- Job: carries one side of a drawing board's lower edge on a welded steel easel.
- Datum: the point where the centreline of a front foot meets the front face of the cross tube, at the height of the foot's top.
- Foot: 15 mm square tube under this part, running forward and splayed 16 degrees from square to the cross tube, whose face rises 15 mm above the datum.
- Board: its lower rear edge rests 20 mm above the datum and 112 mm forward of the cross tube.
- A clip in front of the board is held by a 3.5 mm tapping screw, 140.3 mm along the foot's line.
- A castor's M6 nut stands on the foot 178 mm along; leave room for a spanner.
- Load: 45 N from the board. Indoor use.
- Needed: 40 a year.

The board must stand 20 mm above the foot, so a tube 20 mm high and 15 mm wide does it without packing and matches the foot's width. It is S235 with a 1.5 mm wall, sawn to 156 mm.

One end is mitred 16 degrees, so that it closes flat on the cross tube while the ledge follows the splayed foot. The other end is square. It runs 15.7 mm past the clip's screw and stops about 16 mm short of the castor nut's corners.

Even as a free cantilever it would be strong enough: 45 N x 117 mm over a section modulus of 491 mm³ is 11 MPa. A 2.8 mm pilot hole, drilled straight through, takes the tapping screw. At this length the piece can be tumbled to take off the saw's burrs.

CAD program (CadQuery, mm):

```python
"""Ledge. X runs forward along the foot's line; the origin is at mid-height of the mitred end, 10 mm above the datum."""

import math
import cadquery as cq

STEEL_PILOT = 2.8
TUBE, TUBE_WALL = 15, 1.5
SPLAY = 16
LEDGE_H, LEDGE_L = 20, 156
PAD_T = 2
CASTOR_H = 32
FOOT_Z = CASTOR_H + PAD_T + TUBE / 2
FOOT_TOP = FOOT_Z + TUBE / 2
LEDGE_TOP = FOOT_TOP + LEDGE_H
LEDGE_FROM = TUBE / 2 / math.cos(math.radians(SPLAY))
LEAN = 5
SIN, COS = math.sin(math.radians(LEAN)), math.cos(math.radians(LEAN))
PANEL_T = 12
BOARD_Z = LEDGE_TOP + PANEL_T * SIN
CLIP_T = 1.5
CLIP_R = 1.5
CLIP_FOOT = 15
CLIP_HOLE = 7
RAIL = 20
RAIL_Y = 114
RAIL_BACK = RAIL_Y + RAIL / 2
UPRIGHT_Y = RAIL_BACK + TUBE / 2
CLIP_Y = ((LEDGE_TOP + CLIP_R + CLIP_T - BOARD_Z) * SIN - CLIP_R - CLIP_T) / COS - CLIP_FOOT
CLIP_AT = (UPRIGHT_Y - CLIP_Y - CLIP_HOLE) / math.cos(math.radians(SPLAY))


def tube_section(w, h, wall=TUBE_WALL):
    """Its corners' radius is its wall."""
    return (
        cq.Sketch()
        .rect(w, h)
        .vertices()
        .fillet(wall)
        .reset()
        .rect(w - 2 * wall, h - 2 * wall, mode="s")
    )


length = LEDGE_L
height = LEDGE_H
hole_d = STEEL_PILOT
hole_at = CLIP_AT - LEDGE_FROM

mitre_x = TUBE * math.tan(math.radians(SPLAY))
mitre = (
    cq.Workplane("XY")
    .polyline([(-2 * TUBE, -TUBE), (-mitre_x, -TUBE), (mitre_x, TUBE), (-2 * TUBE, TUBE)])
    .close()
    .extrude(height, both=True)
)
hole = cq.Workplane("XY").center(hole_at, 0).circle(hole_d / 2).extrude(height, both=True)

tube = (
    cq.Workplane("YZ", origin=(-TUBE, 0, 0))
    .placeSketch(tube_section(TUBE, height))
    .extrude(length + TUBE)
    .cut(mitre)
    .cut(hole)
)

result = tube
```
